A drone's 154 g battery slides in from the rear along rails. This part alone keeps it from sliding out again; it must snap in by itself and be freed with one finger.

Datum: mid-plane, at the battery's catching wall, on the underside of the body's deck; y rearward, z up.

- Guide in the body: 11.0 mm wide, y −3.0 to 1.6, floor at z −10. The part moves vertically in it. Behind it the body is open, 8.4 mm wide and down to z −3.7, from the guide to the tail.
- Deck: 1.6 mm thick, with a slot 8.4 mm wide from y −0.1 to the rear.
- Battery: underside at z 1.9; its pocket is 8.6 mm wide, with its roof at z 3.7.
- The body's tail ends at y 4. A finger must reach the part there; it may project to y 8.
- Spring: at y −0.7, 3 mm outside, 0.3 mm wire, 12 mm free, 0.5 N/mm. Its foot sits round a 2 mm peg on the guide's floor, which ends at z −5.
- Needed: 20,000 a year.

Sliding in a plastic guide, unlubricated, suggests acetal, and injection moulding forms tooth, tab and legs in one.

The tooth is 8 mm wide and rises 1.4 mm past the battery's underside. Its front face is upright, so a pull on the battery can't push it down. Behind it a ramp drops 2 mm over 4 mm, and the entering battery presses the latch down on it. A stroke of 2 mm clears the tooth by 0.6 mm.

A finger presses the tab, which overhangs the guide by 5 mm and would tilt a short slider until it jams. Two legs therefore reach 6.5 mm below the plate, longer than the overhang.

The plate stops under the deck. A small peg centres the spring, which gives 1.8 N at rest and 2.8 N when pressed. The tooth is hollowed from below to thin it. Its walls still run from 1.0 mm at the ramp's foot to about 2.5 mm under the crown; a slight sink mark on the ramp does no harm.

CAD program (build123d, mm):

```python
"""Battery latch. Y and Z are counted from the drone's origin: the brief's datum lies at y 92.5, z 15."""

import math
from build123d import *

WALL = 1.2  # shells
DRAFT = 1
SPLIT_Z = 15
DECK_TOP = 16.6
BLISTER_Z = 3.8  # the body's underside below the latch
LATCH_Y, LATCH_W, LATCH_Z, LATCH_TRAVEL, LATCH_TAB = (92.6, 97.2), 8, 13.5, 2, 99  # the tooth's face and the foot of its ramp
LATCH_SLIDE, LATCH_SPRING_AT, WELL_Z = (5.4, 89.6, 94), (0, 91.8), BLISTER_Z + WALL  # half width, front, rear; the floor of its guide


def rise(angle):
    return math.tan(math.radians(angle))


def face(points, plane=Plane.XY):
    """A flat polygon whose normal is its plane's."""
    turn = sum(a[0] * b[1] - a[1] * b[0] for a, b in zip(points, [*points[1:], points[0]]))
    return plane * Face(Wire.make_polygon([(*p, 0) for p in (points if turn > 0 else points[::-1])]))


def block(x, y, z):
    """A box between pairs of coordinates."""
    return Solid.make_box(abs(x[1] - x[0]), abs(y[1] - y[0]), abs(z[1] - z[0]), Plane((min(x), min(y), min(z))))


def peg(at, root, tip, d, draft=DRAFT):
    """A boss, or the core pin of a hole, along Z: d across at its tip, and wider toward its root by the draft."""
    high = abs(tip - root)
    on = Plane((*at, root), z_dir=(0, 0, tip - root))
    return Solid.make_cone(d / 2 + high * rise(draft), d / 2, high, on) if draft else Solid.make_cylinder(d / 2, high, on)


def pad(x, y, root, tip, radius=0, draft=DRAFT):
    """A rib, or the core of a pocket, along Z: x by y at its tip, and wider toward its root by the draft."""
    high = abs(tip - root)
    more = high * rise(draft)
    wide, long = abs(x[1] - x[0]) + 2 * more, abs(y[1] - y[0]) + 2 * more
    wedge = Solid.make_wedge(wide, high, long, more, more, wide - more, long - more).moved(Rot(90, 0, 0) * Pos(-wide / 2, 0, -long / 2))
    if radius:
        wedge = wedge.fillet(radius, wedge.edges().group_by(Axis.Z)[1])
    return wedge.moved(Pos(sum(x) / 2, sum(y) / 2, root) * Rot(0 if tip > root else 180, 0, 0))


def along_x(points, x):
    """A prism between two values of X, from an outline in (Y, Z)."""
    return Solid.extrude(face(points, Plane.YZ.offset(min(x))), (abs(x[1] - x[0]), 0, 0))


def latch_core(more=0):
    """Hollows the tooth from below."""
    return pad((1.3 - more - LATCH_W / 2, LATCH_W / 2 - 1.3 + more), (LATCH_SLIDE[2] - more, LATCH_Y[1] + more), LATCH_Z - 1, SPLIT_Z + 0.3 + more)


tip, tab, (catch, ramp) = DECK_TOP + LATCH_TRAVEL - 0.3, DECK_TOP - 0.3, LATCH_Y
with BuildPart() as latch:  # its legs are longer than the tab overhangs them, so it can't cock
    half, *long = LATCH_SLIDE
    add(block((-half, half), long, (LATCH_Z, SPLIT_Z)))
    add([pad((side * (half - 1.2), side * (half - 0.06)), (long[0] + 0.06, long[1] - 0.06), LATCH_Z + 0.1, WELL_Z + LATCH_TRAVEL, 0, 0.5) for side in (1, -1)])
    add(along_x([(catch, LATCH_Z), (LATCH_TAB, LATCH_Z), (LATCH_TAB, tab), (ramp, tab), (catch + 0.6, tip), (catch, tip)], (-LATCH_W / 2, LATCH_W / 2)))
    add(latch_core(), mode=Mode.SUBTRACT)
    add(peg(LATCH_SPRING_AT, LATCH_Z + 0.1, LATCH_Z - 1, 2))

result = latch.part
```
